Needed 320 times a year, this piece joins two tubes of different size in line to make a drone's landing skid. Measured from the joint's middle, an 18 x 1 mm tube ends 4 mm inboard and a 16 x 1.5 mm tube starts 4 mm outboard. The skid's tip lies 264 mm outboard and may take 90 N from the ground. The tubes' axis runs 15 mm above the ground when the aircraft stands, in wet and grit.

The joint has to carry bending from one bore to another. It is turned from 7075-T6 bar as one stepped plug and bonded into both tubes.

Its pilots are 15.7 and 12.7 mm, each 0.3 mm under its tube's bore for glue, and 25 mm long, about two diameters of the smaller one. The thin pilot is the weak section. At its shoulder, 90 N x 260 mm gives 23.4 N m, and 23,400 / 191 mm³ = 123 MPa.

Between the tubes stands an 8 mm long ring, 19 mm in diameter. It covers both cut ends and stays 5 mm off the ground. It has a 2 mm groove round its middle. A 6 mm bore runs right through; it saves about 5 g and lets air out as the tubes are pushed on. Small chamfers lead both pilots in.

The model, in build123d:

```python
"""Skid ferrule."""

from build123d import *

GLUE = 0.3  # on a bonded diameter
SKID_D = 18
SKID_WALL = 1
SKID_END_D = 16
SKID_END_WALL = 1.5
FERRULE_D, FERRULE_RING, FERRULE_IN, FERRULE_BORE, FERRULE_GROOVE_D, FERRULE_GROOVE_W = 19, 8, 25, 6, 17, 2


def half_section(points):
    """The closed outline of (r, z) points, to revolve about Z."""
    return Plane.XZ * Face(Wire.make_polygon([(r, z, 0) for r, z in points]))


FERRULE_BIG, FERRULE_SMALL = SKID_D - 2 * SKID_WALL - GLUE, SKID_END_D - 2 * SKID_END_WALL - GLUE
FERRULE_END = FERRULE_RING / 2 + FERRULE_IN
FERRULE_PROFILE = [(FERRULE_BORE / 2, -FERRULE_END), (FERRULE_BIG / 2 - 0.5, -FERRULE_END), (FERRULE_BIG / 2, 0.5 - FERRULE_END), (FERRULE_BIG / 2, -FERRULE_RING / 2), (FERRULE_D / 2, -FERRULE_RING / 2),
                   (FERRULE_D / 2, FERRULE_RING / 2 - 1), (FERRULE_D / 2 - 1, FERRULE_RING / 2), (FERRULE_SMALL / 2, FERRULE_RING / 2), (FERRULE_SMALL / 2, FERRULE_END - 0.5), (FERRULE_SMALL / 2 - 0.5, FERRULE_END), (FERRULE_BORE / 2, FERRULE_END)]

with BuildPart() as ferrule:
    revolve(half_section(FERRULE_PROFILE), Axis.Z)
    with BuildSketch():
        Circle(FERRULE_D)
        Circle(FERRULE_GROOVE_D / 2, mode=Mode.SUBTRACT)
    extrude(amount=FERRULE_GROOVE_W / 2, both=True, mode=Mode.SUBTRACT)

result = ferrule.part
```
